- Needed: 1,200 a year, one for each robot arm.
- It turns with the arm's turret and strikes a fixed pin at either end of the travel, so that the turret stops even if the control fails.
- Datum: the turret's underside and its turning axis.
- Turret: an upright face 136 mm from the axis, with two M12 threads 21 mm deep, 22 mm to each side and 15 mm above the underside. The turret overhangs this face from 31 mm above the underside.
- Pin: 20 mm thick in a 26 mm rubber sleeve, upright, 140 mm from the axis. It stands from 68 to 32 mm below the underside.
- A reducer 250 mm in diameter fills the space inside.
- The turret must be free to turn 170 degrees each way from the point opposite the pin.
- Load: the drive's peak, 2,300 N m, from either side.
- Coolant and chips.

At 140 mm the peak torque is a push of 16.4 kN. The dog must be narrow there, or it eats into the travel. At 19 mm wide it touches the sleeve at about 171 degrees.

It is a flat plate, 12 mm thick, that hangs beside the reducer with 11 mm to spare. The blade overlaps the pin by 27 mm. From the middle of that overlap to where the blade widens is 17.5 mm, so it bends with 16,400 × 17.5 / 722 = 400 MPa. Mild steel would yield; wear steel of 450 HB holds, and it can still be laser-cut and drilled.

Above the blade the sides spread to 92 mm, to take two M12 screws 44 mm apart. They carry about 24 kN each in shear. Rounded inner corners ease the stress where the blade begins. The plate is tumbled and powder-coated.

These sums hold for the drive's push, not for a crash at speed. At 195 degrees a second the 20 kg payload, on a flange 1.91 m out, moves at 6.5 m/s and alone brings 20 × 6.5² / 2 = 420 J. Even with the drive off, a force of 16.4 kN needs 26 mm to take that up, and the rubber is only 3 mm thick, so the steel may yield. Pin, dog and both screws are renewed after such a crash. That they stop the arm from full speed is not shown here, and must be tried before the arm is released.

The model, in FreeCAD:

```python
"""J1 dog. Z is the turret's turning axis, upward from the base's foot; the turret's underside lies at z = 303, and the dog hangs on the -Y side."""

import FreeCAD as App
import Part
from FreeCAD import Vector

CLEAR = {12: 13.5}

DOG_Y = -136
DOG_T = 12
DOG_HOLES = [(-22, 318), (22, 318)]
DOG_SIDE = [(46, 332, 3), (46, 304, 6), (9.5, 275, 6), (9.5, 244, 5)]
DOG = DOG_SIDE + [(-x, z, r) for x, z, r in DOG_SIDE[::-1]]

points = [Vector(x, DOG_Y - DOG_T, z) for x, z, r in DOG]
plate = Part.Face(Part.makePolygon(points + points[:1])).extrude(Vector(0, DOG_T, 0))

for x, z, r in DOG:
    corner = Vector(x, DOG_Y - DOG_T / 2, z)
    plate = plate.makeFillet(r, [e for e in plate.Edges if e.CenterOfMass.distanceToPoint(corner) < 0.001])

for x, z in DOG_HOLES:
    plate = plate.cut(Part.makeCylinder(CLEAR[12] / 2, DOG_T, Vector(x, DOG_Y - DOG_T, z), Vector(0, 1, 0)))

result = plate
Part.show(result)
```
